- Holds two hose elbows in their sockets on a pump and lets each swivel 30° either way.
- Datum: midway between the sockets, on the line through their axes, which are 26 mm apart.
- Each elbow has a 9.6 mm barrel behind a flange 12.8 mm across and 2.3 thick.
- Three screw bosses, on the same line at 0 and ±22 mm, stand 2.5 mm above the face on which the flanges rest. Screws: 2.2 mm thread-forming, head 4.2 mm.
- The elbows are already plugged in, with hoses crimped on, when this part is fitted from above.
- Room: 52 mm wide, and 4 mm down from the datum, where another boss of the pump stands under the middle.
- Load: 2 bar on a 10.4 mm bore, plus tugs on the hoses.
- 10,000 a year.

With the hoses already on, nothing closed can be threaded over the elbows. So the keeper is a double fork: two slots, 9.9 mm wide and open below, drop over the barrels.

Each slot's edge overlaps the flange by 1.45 mm. The bosses hold the keeper 0.2 mm off the flanges, so the elbows turn freely however tight the screws are.

Pressure pushes each elbow out with only 0.2 x 85 = 17 N; a tug on a hose is the harder case. I use 1.5 mm stainless 304, which is stiff at that thickness and needs no coating. It is blanked in one stroke with its three 2.5 mm holes, then tumbled to take off the edges that the barrels rub on.

The plate is 51 x 12.5 mm. That leaves 3.85 mm of metal over each slot and 7.5 mm at each outer prong, which carries a screw.

The part in CadQuery (millimetres):

```python
"""Elbow keeper. A double fork that holds both elbows in and lets them turn"""

import cadquery as cq

PORT_PITCH = 26
PORTS = (-PORT_PITCH / 2, PORT_PITCH / 2)
ELBOW_D = 9.6
KEEPER = (51, 12.5, 1.5)
KEEPER_XS = (-22, 0, 22)
KEEPER_HOLE = 2.5
KEEPER_DROP = 3.7

w, h, t = KEEPER
slot_w = ELBOW_D + 0.3

slots = (
    cq.Workplane("XY")
    .pushPoints([(x, -h / 2) for x in PORTS])
    .slot2D(h + slot_w, slot_w, 90)
    .extrude(t)
)

result = (
    cq.Workplane("XY", origin=(0, -KEEPER_DROP, 0))
    .box(w, h, t, centered=(True, False, False))
    .cut(slots)
    .edges("|Z")
    .filter(lambda e: abs(e.Center().y) > 1)
    .fillet(1)
    .faces(">Z")
    .workplane(origin=(0, 0, 0))
    .pushPoints([(x, 0) for x in KEEPER_XS])
    .hole(KEEPER_HOLE)
)
```
